At the front end of a robot's long inner drive shaft sits a gear that passes the tool's turning motion to a side shaft. Design that gear.

Measure from the shaft's shoulder. The seat ahead of it is 7.99 mm across and has a seat for a 2 × 2 × 6 mm key. A small ball bearing, 8 × 16 × 5 mm, begins at 12 mm, and its inner ring should be backed by the gear. A fixed plate lies between 10.5 and 12 mm, with a 14 mm hole round the shaft. The mating wheel has module 1, 34 teeth and 20°, without shift. Its teeth run from 0 to 8 mm, at 33 mm centre distance.

Torque reaches 5.8 N·m and reverses constantly. The room is packed with grease. The teeth will not be ground after hardening. 1,500 a year.

A centre distance of 33 mm with 34 teeth opposite leaves 32 teeth of module 1, 34 mm over the tips. They are 8 mm wide, like the wheel's. At 5.8 N·m the tooth force is 5.8/0.016 = 360 N.

The fixed plate would foul a gear of full width, so the teeth stop 2.5 mm short of it. A hub 13 mm across and 4 mm long goes on through the 14 mm hole and backs the bearing's inner ring.

Reversal would soon loosen a sliding key. The bore is therefore ground to 7.97 mm, 0.02 mm under the shaft, and the gear is pressed on warm. At 170 °C the bore has opened by 8 × 150 × 0.0000115 = 0.014 mm, and the press does the rest; to slip on freely the gear would need some 240 °C, which softens its case. Even at 100 MPa of grip the seat carries 0.12 × 100 × π × 8 × 12 × 4 = 14 N·m; the key stands behind it. The keyway is broached right through.

The gear is turned and hobbed from 16MnCr5 and case-hardened. Each tooth is cut 0.03 mm thin, its half of the backlash that unground flanks need.

CAD program (CadQuery, mm):

```python
"""Central pinion."""

import math
import cadquery as cq


def polar(radius, angle):
    return (radius * math.cos(math.radians(angle)), radius * math.sin(math.radians(angle)))


PRESS = 0.02  # interference; hubs go on warm
SLIDE = 0.01  # off a ground shaft that slides into its hub or pilot bearing
LEAD_IN = 0.5
BACKLASH = 0.06  # of a mesh; half comes off each wheel
KEY_DEPTH = 1  # DIN 6885: in the hub
KEY_WIDTH = 2

MODULE, TEETH, ANGLE = 1, 32, 20
GEAR_END = 8
HUB, HUB_END = 13, 12
BORE = 8 - SLIDE - PRESS


def involute(angle):
    return math.tan(angle) - angle


def toothed(m, z, angle):
    """The outline of a wheel with involute teeth; one stands on +x."""
    alpha = math.radians(angle)
    base, root, top = m * z / 2 * math.cos(alpha), m * (z / 2 - 1.25), m * (z + 2) / 2
    half = (m * math.pi / 2 - BACKLASH / 2) / (m * z) + involute(alpha)
    flank = [(r, math.degrees(half - involute(math.acos(min(1, base / r))))) for r in (base + (top - base) * share for share in (0, 0.62, 1))]
    low, mid, high = flank
    outline = cq.Workplane("XY").moveTo(*polar(low[0], -low[1]))
    for k in range(z):
        middle, following = 360 * k / z, 360 * (k + 1) / z
        outline = (
            outline
            .threePointArc(polar(mid[0], middle - mid[1]), polar(high[0], middle - high[1]))
            .lineTo(*polar(high[0], middle + high[1]))
            .threePointArc(polar(mid[0], middle + mid[1]), polar(low[0], middle + low[1]))
            .threePointArc(polar(root, (middle + following) / 2), polar(low[0], following - low[1]))
        )
    return outline.close()


keyway = cq.Workplane("XY").box(BORE / 2 + KEY_DEPTH, KEY_WIDTH, HUB_END, centered=(False, True, False))

result = (
    toothed(MODULE, TEETH, ANGLE)
    .extrude(GEAR_END)
    .union(cq.Workplane("XY").circle(HUB / 2).extrude(HUB_END))
    .cut(cq.Workplane("XY").circle(BORE / 2).extrude(HUB_END))
    .faces(">Z").edges().chamfer(LEAD_IN)
    .faces("<Z").edges(cq.selectors.BoxSelector((-5, -5, -1), (5, 5, 1), boundingbox=True)).chamfer(LEAD_IN)
    .cut(keyway)
)
```
